- Closes an 80 mm square servo motor; carries rear bearing, brake and resolver. z runs backward from its front joint; cables leave at −x.
- Frame: bore 76 H6, 4 deep. M4 screws from behind at (±35.5, ±22.5). M6 heads pass at (±31.8, ±31.8).
- Stator: 71.4 across, reaches z 7.7.
- Brake: register 68.96, seat z 36.2, M3 screws on R30.5 at 45°, 165°, 285°; 3.7 N m.
- Bearing: 32 × 9 from z 37, floating, 92 N; wave washer behind, 1.7 high, 50 N.
- Resolver: rim 37 × 3 from z 48.9, 0.25 proud of its clamp's seat. Clamp screws M3, R22.5, at 15°, 135°, 255°.
- Cover: bore 75 H7 at z 48; M3 at (±22.5, ±36).
- Cable outlet: 7 mm hole at z 4.5, M2 screws at y ±10.
- Inside: M3 earth screw; wires pass rearward.
- IP54, 105 °C, 10,000 yearly.

Two pockets back to back, with bosses on the floor between them, suit die-casting in A380 at this volume. The outside narrows 0.6 a side by its draft. Faces that locate something carry stock, mostly about 0.5, and are turned.

The floor is 4 thick. From the front, one clamping cuts the 69 mm brake register and the 32 mm bearing bore, so the two stay concentric. The bearing bore starts 0.8 before the bearing, which leaves it room to float, and ends at z 47.7 for the washer.

The spigots are 75.97 and 74.97 across. Each has a groove whose root lies 0.75 inside the mating bore, which squeezes a 1 mm O-ring by 25%. The M4 screws bear on lugs 5.5 thick, and open grooves of R3.8 behind them admit the heads. Cores lighten the top and bottom ribs, and the cover's threads run through into them. The M2 holes are blind, so no water gets in along them.

CAD program (CadQuery, mm):

```python
"""Rear housing."""

import math
import cadquery as cq

SQUARE = 80
RELIEF_AT = 26.5  # walls of the corner reliefs, from the axis
RELIEF_R = 5.3  # about the flange holes, so that ISO 4762 M6 heads pass along the body
RIB_R = 3
HOUSING_L = 48
STOCK = 0.5  # left on cast faces that are machined
LEAD_IN = 0.4
CAST_R = 1  # inside corners of the castings
BODY_SCREWS = [(i * 35.5, j * 22.5) for i in (-1, 1) for j in (-1, 1)]
COVER_SCREWS = [(i * 22.5, j * 36) for i in (-1, 1) for j in (-1, 1)]
PITCH = {2: 0.4, 3: 0.5, 4: 0.7, 6: 1}
CLEARANCE = {2: 2.3, 3: 3.4, 4: 4.5}
REGISTER_D = 76  # both ends of the frame
COVER_REGISTER_D = 75
MOUTH_D, COVER_MOUTH_D = 72, 71  # inside the spigots
RIB_CORE_D, RIB_CORE_AT = 6, (22.1, 35.6)  # a core in each top and bottom rib
SPIGOT_L, SPIGOT_PLAY = 3.5, 0.03
ORING_AT, ORING_GROOVE_W, ORING_GROOVE_DEPTH = 0.9, 1.5, 0.75  # groove, from the joint face; 25% of squeeze
CORE_DRAFT = 2.5
HOUSING_DRAFT = 0.7
LUG_T = 5.5
SCREW_GROOVE_R = 3.8
HOUSING_CORE_DRAFT = 1.3
BRAKE_FLOOR = 36.2  # this and the rest from the housing's front face
BRAKE_PILOT_L, HOUSING_WALL = 2, 4
REAR_BEARING = (15, 32, 9, 20.4)  # 6002
REAR_FLOAT = 0.8  # before the floating bearing; lengths and heat take 0.3 of it at most
REAR_BEARING_IN = BRAKE_FLOOR + REAR_FLOAT
WAVE_H = 1.7
BEARING_FLOOR = REAR_BEARING_IN + REAR_BEARING[2] + WAVE_H
RESOLVER_FLOOR = BEARING_FLOOR + 1.2
REAR_STOP_D, REAR_BOSS_D = 25, 43
COVER_THREAD_DEPTH = 7  # through, into the ribs' cores
WIRE_HOLE_D, WIRE_HOLE_AT = 7, 4.5
EARTH_R, EARTH_ANGLE, EARTH_BOSS_H = 30, 222, 3
FLOOR_WAY_D, FLOOR_WAY_R = CLEARANCE[3], 32.2  # for the earth core and the thermistor pair
BOSS_D = 7
BRAKE_D = 69
BRAKE_PCR = 30.5
MOUNT_ANGLES = (45, 165, 285)
RESOLVER_D = 37
RESOLVER_RIM = 3
CLAMP_PCR = 22.5
CLAMP_ANGLES = (15, 135, 255)
CLAMP_PINCH = 0.25  # the resolver's rim stands so far proud, and springs the clamp's tabs
REAR_BOSS_END = RESOLVER_FLOOR + RESOLVER_RIM - CLAMP_PINCH
CLAMP_THREAD_DEPTH = 6.5
OUTLET_SCREW = 2
OUTLET_THREAD_DEPTH = 3.2


def tan(degrees):
    return math.tan(math.radians(degrees))


def polar(radius, degrees):
    return radius * math.cos(math.radians(degrees)), radius * math.sin(math.radians(degrees))


def circle_of(radius, angles):
    return [polar(radius, a) for a in angles]


def level(z):
    return cq.Workplane("XY", origin=(0, 0, z))


def outline(points):
    """A closed outline; a point's third number rounds that corner."""
    sketch = cq.Sketch().polygon([p[:2] for p in [*points, points[0]]])
    for x, y, radius in (p for p in points if len(p) > 2):
        sketch = sketch.reset().vertices(cq.NearestToPointSelector((x, y, 0))).fillet(radius)
    return sketch.reset()


def turned(points):
    """Radius and station pairs, revolved about z."""
    return cq.Workplane("XZ").placeSketch(outline(points)).revolve(360, (0, 0, 0), (0, 1, 0))


def beyond(contour, r, z):
    """The stock between a turned contour and the corner (r, z)."""
    return turned([*contour, (r, contour[-1][1]), (r, z), (contour[0][0], z)])


def inside(contour):
    """The stock between a bored contour and the axis."""
    return turned([*contour, (0, contour[-1][1]), (0, contour[0][1])])


def drill_depth(d, thread_depth):
    """Down to the drill's point, under a blind thread."""
    return thread_depth + 2 * PITCH[d] + 0.3 * (d - PITCH[d])


def tapped_hole(d, depth):
    """A blind tapped hole that runs from the origin toward -z."""
    core, tip = (d - PITCH[d]) / 2, drill_depth(d, depth)
    return turned([(0, 1), (d / 2, 1), (d / 2, -depth), (core, -depth), (core, 0.6 * core - tip), (0, -tip)])


def body_corners():
    """The square with its four corner reliefs, as corners with their radii."""
    half = SQUARE / 2
    corner = [(half, RELIEF_AT, RIB_R), (RELIEF_AT, RELIEF_AT, RELIEF_R), (RELIEF_AT, half, RIB_R)]
    points = []
    for _ in range(4):
        points += corner
        corner = [(-y, x, r) for x, y, r in corner]
    return points


def spigot_contour(d, face, way):
    """From the spigot's end to the joint face and out over it; way is the side on which it stands."""
    r, end = (d - SPIGOT_PLAY) / 2, face + way * SPIGOT_L
    return [(r - LEAD_IN, end), (r, end - way * 1.5 * LEAD_IN), (r, face), (0.62 * SQUARE, face)]


def oring_groove(d, face, way):
    """Root diameter and the two flanks."""
    return d - 2 * ORING_GROOVE_DEPTH, *sorted(face + way * z for z in (ORING_AT, ORING_AT + ORING_GROOVE_W))


def groove_ring(root_d, z0, z1):
    return level(z0).circle(root_d / 2 + 2).circle(root_d / 2).extrude(z1 - z0)


HOUSING_SPIGOT = spigot_contour(REGISTER_D, 0, -1)
HOUSING_GROOVE = oring_groove(REGISTER_D, 0, -1)
COVER_SPIGOT = spigot_contour(COVER_REGISTER_D, HOUSING_L, 1)
COVER_GROOVE = oring_groove(COVER_REGISTER_D, HOUSING_L, 1)
POCKET_FLOOR = BRAKE_FLOOR + HOUSING_WALL
BRAKE_SEAT = [
    (BRAKE_D / 2 + LEAD_IN, BRAKE_FLOOR - BRAKE_PILOT_L), (BRAKE_D / 2, BRAKE_FLOOR - BRAKE_PILOT_L + LEAD_IN), (BRAKE_D / 2, BRAKE_FLOOR),
    (REAR_BEARING[1] / 2 + LEAD_IN, BRAKE_FLOOR), (REAR_BEARING[1] / 2, BRAKE_FLOOR + 1.5 * LEAD_IN), (REAR_BEARING[1] / 2, BEARING_FLOOR),
    (REAR_STOP_D / 2, BEARING_FLOOR), (REAR_STOP_D / 2, RESOLVER_FLOOR + 1),
]
RESOLVER_SEAT = [(RESOLVER_D / 2 + 0.3, REAR_BOSS_END), (RESOLVER_D / 2, REAR_BOSS_END - 0.3), (RESOLVER_D / 2, RESOLVER_FLOOR)]
BOSS_FACE_R = CLAMP_PCR + BOSS_D / 2 + 2
POWER_SCREWS = [-10, 10]


def rear_housing_casting():
    """As it leaves the die, which parts at the front face."""
    lean, deep, end, top = tan(CORE_DRAFT), tan(HOUSING_CORE_DRAFT), HOUSING_L + SPIGOT_L, REAR_BOSS_END + STOCK
    front, rear, mouth, pocket, boss = REGISTER_D / 2 + STOCK, COVER_REGISTER_D / 2 + 0.35, MOUTH_D / 2, COVER_MOUTH_D / 2, REAR_BOSS_D / 2
    ledge, brake, seat, stop, resolver = BRAKE_FLOOR - BRAKE_PILOT_L, BRAKE_D / 2 - STOCK, REAR_BEARING[1] / 2 - STOCK, REAR_STOP_D / 2 - STOCK, RESOLVER_D / 2 - STOCK

    casting = level(-STOCK).placeSketch(outline(body_corners())).extrude(HOUSING_L + 2 * STOCK, taper=HOUSING_DRAFT)
    casting = casting.union(turned([
        (0, -SPIGOT_L), (front, -SPIGOT_L), (front + 0.2, 0), (rear + 0.2, LUG_T), (rear + 0.2, HOUSING_L), (rear, end), (0, end),
    ]))

    # open grooves behind the screw lugs
    width, shift = 10 + SCREW_GROOVE_R, (10 - SCREW_GROOVE_R) / 2
    groove = cq.Sketch().rect(width, width).vertices().fillet(SCREW_GROOVE_R).reset()
    for x, y in BODY_SCREWS:
        at = (x + math.copysign(shift, x), y + math.copysign(shift, y), LUG_T)
        casting = casting.cut(cq.Workplane("XY", origin=at).placeSketch(groove).extrude(HOUSING_L, taper=-HOUSING_DRAFT))

    # keep the four plain ribs from being lumps
    casting = casting.cut(
        level(-STOCK)
        .rarray(2 * RIB_CORE_AT[0], 2 * RIB_CORE_AT[1], 2, 2)
        .circle(RIB_CORE_D / 2)
        .extrude(HOUSING_L + STOCK - COVER_THREAD_DEPTH, taper=HOUSING_DRAFT)
    )
    # the cores' tips reach through to the other half
    casting = casting.cut(
        level(HOUSING_L + STOCK)
        .pushPoints(COVER_SCREWS)
        .circle((3 - PITCH[3]) / 2)
        .extrude(-COVER_THREAD_DEPTH - 1, taper=1)
    )

    casting = casting.cut(turned([
        (0, end + 1), (0, POCKET_FLOOR), (pocket - lean * (end - POCKET_FLOOR), POCKET_FLOOR, CAST_R), (pocket + lean, end + 1),
    ]))
    root = boss + lean * (top - POCKET_FLOOR)
    casting = casting.union(turned([
        (0, BRAKE_FLOOR), (root + 2, BRAKE_FLOOR), (root + 2, POCKET_FLOOR), (root, POCKET_FLOOR, 1.5), (boss, top), (0, top),
    ]))
    # bosses for the resolver clamp
    casting = casting.union(
        level(POCKET_FLOOR)
        .pushPoints(circle_of(CLAMP_PCR, CLAMP_ANGLES))
        .circle(BOSS_D / 2 + 0.4)
        .extrude(top - POCKET_FLOOR, taper=CORE_DRAFT)
    )
    # boss for the earth screw
    casting = casting.union(
        level(POCKET_FLOOR)
        .center(*polar(EARTH_R + 1, EARTH_ANGLE))
        .slot2D(BOSS_D + 2, BOSS_D, EARTH_ANGLE)
        .extrude(EARTH_BOSS_H, taper=2 * CORE_DRAFT)
    )
    return casting.cut(inside([
        (mouth + deep, -SPIGOT_L - 1), (mouth - deep * (ledge + SPIGOT_L), ledge), (brake, ledge), (brake - 0.2, BRAKE_FLOOR - STOCK),
        (seat, BRAKE_FLOOR - STOCK), (seat - 0.6, BEARING_FLOOR - STOCK, 1), (stop, BEARING_FLOOR - STOCK), (stop, RESOLVER_FLOOR + STOCK),
        (resolver - 0.3, RESOLVER_FLOOR + STOCK), (resolver + 0.1, top + 1),
    ]))


housing = (
    rear_housing_casting()
    .cut(beyond(HOUSING_SPIGOT, SQUARE, -10))
    .cut(beyond(COVER_SPIGOT, SQUARE, 60))
    .cut(groove_ring(*HOUSING_GROOVE))
    .cut(groove_ring(*COVER_GROOVE))
    .cut(inside(BRAKE_SEAT))
    .cut(inside([(BOSS_FACE_R, REAR_BOSS_END + 2), (BOSS_FACE_R, REAR_BOSS_END), *RESOLVER_SEAT]))
    .cut(level(0).pushPoints(BODY_SCREWS).circle(CLEARANCE[4] / 2).extrude(LUG_T + 1))
    .cut(level(HOUSING_L).pushPoints(COVER_SCREWS).circle(3 / 2).extrude(-COVER_THREAD_DEPTH - 1.5))
)
for x, y in circle_of(CLAMP_PCR, CLAMP_ANGLES):
    housing = housing.cut(tapped_hole(3, CLAMP_THREAD_DEPTH).translate((x, y, REAR_BOSS_END)))

# brake screws, earth screw and wires
housing = housing.cut(
    level(BRAKE_FLOOR)
    .pushPoints(circle_of(BRAKE_PCR, MOUNT_ANGLES))
    .circle(CLEARANCE[3] / 2)
    .pushPoints([polar(EARTH_R, EARTH_ANGLE)])
    .circle(3 / 2)
    .pushPoints([(-FLOOR_WAY_R, 0)])
    .circle(FLOOR_WAY_D / 2)
    .extrude(HOUSING_WALL + EARTH_BOSS_H)
)

# under the power outlet
housing = housing.cut(
    cq.Workplane("YZ", origin=(-SQUARE / 2, 0, WIRE_HOLE_AT)).circle(WIRE_HOLE_D / 2).extrude(8)
)
outlet_hole = tapped_hole(OUTLET_SCREW, OUTLET_THREAD_DEPTH).rotate((0, 0, 0), (0, 1, 0), -90)
for y in POWER_SCREWS:
    housing = housing.cut(outlet_hole.translate((-SQUARE / 2, y, WIRE_HOLE_AT)))

result = housing
```
